On one flank of a robot's forearm a toothed belt runs in the open, and this cover must keep fingers, dust and splashes away from it. The flank is a flat face with round ends, 360 × 120 mm; measured from its middle, the belt's pulleys turn at 25 mm one way and 120 mm the other, the belt is 50 mm across, and everything that turns stays within 20 mm of the face. Six M4 threads wait in the face, at (±158, ±38) and (0, ±54) mm. The arm may brush against fixtures, and the belt is inspected now and then; we build 300 arms a year.

It needs a deep, closed shell that survives a knock. At 300 a year a sand casting in A356 gives that without press tools. Only the rim is faced, to seal on the flank with a bead of liquid gasket, and the screw holes are drilled and counterbored 1 mm deep to seat the heads.

The outline follows the flank: 240 mm between centres, 60 mm radius. The shell is 27 mm deep with a 4 mm wall, so 23 mm is free inside and the turning parts clear it by 3 mm. The walls have 2° of draft, and the outer edge is rounded to 12 mm so that it glances off a fixture.

Screws through the full depth would be long and would stand out on the crown. Each sits instead in a niche open to the side, with its floor 13 mm above the rim. Under the niche the metal is solid, and an M4 × 20 screw clamps 12 mm of it and reaches 8 mm into the flank.

The model, in CadQuery:

```python
"""Far cover. Over the J5 belt"""

import math
import cadquery as cq

FOREARM = 690
CLEAR, COUNTERBORE = 4.5, 8
STOCK = 3
DRAFT = 2


def polar(radius, angle):
    return radius * math.cos(math.radians(angle)), radius * math.sin(math.radians(angle))


FORK_START = 450
FORK_R = 60
COVER_SCREWS_AT, COVER_ANGLES = 54, (45, 90, 135, 225, 270, 315)  # two at each round end, two in the middle
FAR_COVER = (60, 60, 27, 12)
COVER_WALL, COVER_GRIP, COVER_RIM, SCALLOP = 4, 12, 13, 12


def rounded(wide, high, corner):
    return cq.Sketch().rect(wide, high).vertices().fillet(corner)


def pad(on, wide, high, corner, length):
    """A square cast pad that starts on a plane and widens by its draft along the plane's normal."""
    grow = draft(length)
    root = rounded(wide + 2 * grow, high + 2 * grow, corner + grow)
    return (
        cq.Workplane(on)
        .placeSketch(rounded(wide, high, corner), root.moved(cq.Location(cq.Vector(0, 0, length))))
        .loft(ruled=True)
    )


def draft(length, angle=DRAFT):
    return length * math.tan(math.radians(angle))


def cover_screw(angle):
    """Along and across a cover from its middle."""
    u, v = polar(COVER_SCREWS_AT, angle)
    return u + round(math.cos(math.radians(angle))) * (FOREARM - FORK_START) / 2, v


COVER_SPOTS = [cover_screw(angle) for angle in COVER_ANGLES]


def scallops(part, z, more, deep):
    """Takes a niche round each screw out of a part, from a height upward; it opens toward the cover's edge."""
    for angle, (x, y) in zip(COVER_ANGLES, COVER_SPOTS):
        u, v = polar(10, angle)
        on = cq.Plane(origin=(x + u, y + v, z), xDir=(*polar(1, angle), 0), normal=(0, 0, 1))
        part = part.cut(pad(on, 20 + SCALLOP + 2 * more, SCALLOP + 2 * more, SCALLOP / 2 + more - 0.5, deep))
    return part


def cover_room(cover):
    *_, deep, edge = cover
    d = 2 * (FORK_R - COVER_WALL)
    room = (
        cq.Workplane("XY", origin=(0, 0, -2 * STOCK))
        .slot2D(FOREARM - FORK_START + d, d)
        .extrude(deep + 2 * STOCK - COVER_WALL, taper=DRAFT)
        .faces(">Z")
        .edges()
        .fillet(edge - COVER_WALL)
    )
    return scallops(room, -3 * STOCK, COVER_WALL - 0.5, deep + 3 * STOCK)


def cover_outside(cover):
    _, crown, deep, edge = cover
    shell = (
        cq.Workplane("XY", origin=(0, 0, -STOCK))
        .slot2D(FOREARM - FORK_START + 2 * crown, 2 * crown)
        .extrude(deep + STOCK, taper=DRAFT)
        .faces(">Z")
        .edges()
        .fillet(edge)
    )
    return scallops(shell, COVER_RIM, 0, deep)


cover = FAR_COVER

shell = cover_outside(cover).cut(cover_room(cover))

# A face that stands free, so that the cutter may run out on all sides.
shell = shell.cut(
    cq.Workplane("XY")
    .rect(FOREARM - FORK_START + 2 * cover[0] + 8, 2 * cover[0] + 8)
    .extrude(-STOCK)
)

result = (
    shell.copyWorkplane(cq.Workplane("XY", origin=(0, 0, COVER_RIM)))
    .pushPoints(COVER_SPOTS)
    .cboreHole(CLEAR, COUNTERBORE, COVER_RIM - COVER_GRIP, COVER_RIM + 1)
)
```
